Two power transistors, each 15.9 mm wide and 21 high and giving off 4 W, are screwed to one aluminium heat sink, but their metal backs carry different voltages, so something must insulate them from it and still pass the heat. The sink's face is 34 mm long and reaches from 2.5 to 27.5 mm above the circuit board. M3 screws pass 8 and 25 mm from its front end, 19.5 mm above the board; the transistors' leads run down in front of the sink's lower edge, and the transistors may stand up to 0.5 mm off the face. Build rate: 200,000 a year.

Filled silicone sheet insulates, conducts heat and fills the roughness of both faces without grease. At 0.3 mm thick, and taking 1 W/mK, each transistor's metal back, about 14 x 16.5 mm of its 15.9 x 21, gives 1.3 K/W, so 4 W costs about 5 K. A 1 mm sheet would cost 17 K and would not fit the 0.5 mm gap.

One pad serves both transistors, so there is one piece to lay and no joint between them. It is 34 long, like the sink, and 26.5 high. Its top is level with the sink's top, and its lower edge hangs 1.5 mm below the sink's face, to 1 mm above the board, which puts silicone between the aluminium's edge and the leads.

Two 3.2 holes pass the screws. The outline is cut on a steel-rule die, so the corners are rounded by 1.

The model, in OpenSCAD:

```openscad
// Secondary thermal pad: x from the sink's face, y from the front of the housing (the sink's front end is at 138.5), z up from the board.

$fn = 96;

PAD_T = 0.3;
FIN_T = 1.4;
FINS = [-10.7, -6.7, -2.7, 2.7, 7.3];
DEVICE_Z = 19.5;
SINK_H = DEVICE_Z + FINS[len(FINS) - 1] + FIN_T / 2;
DEVICES = [146.5, 163.5];  // y of Q4 and Q5

y0 = 138.5;
y1 = 172.5;

module profile() {
    difference() {
        offset(r = 1) offset(delta = -1)
            translate([y0, 1]) square([y1 - y0, SINK_H - 1]);
        for (y = DEVICES)
            translate([y, DEVICE_Z]) circle(r = 1.6);
    }
}

rotate([90, 0, 90])
    linear_extrude(height = PAD_T)
        profile();
```
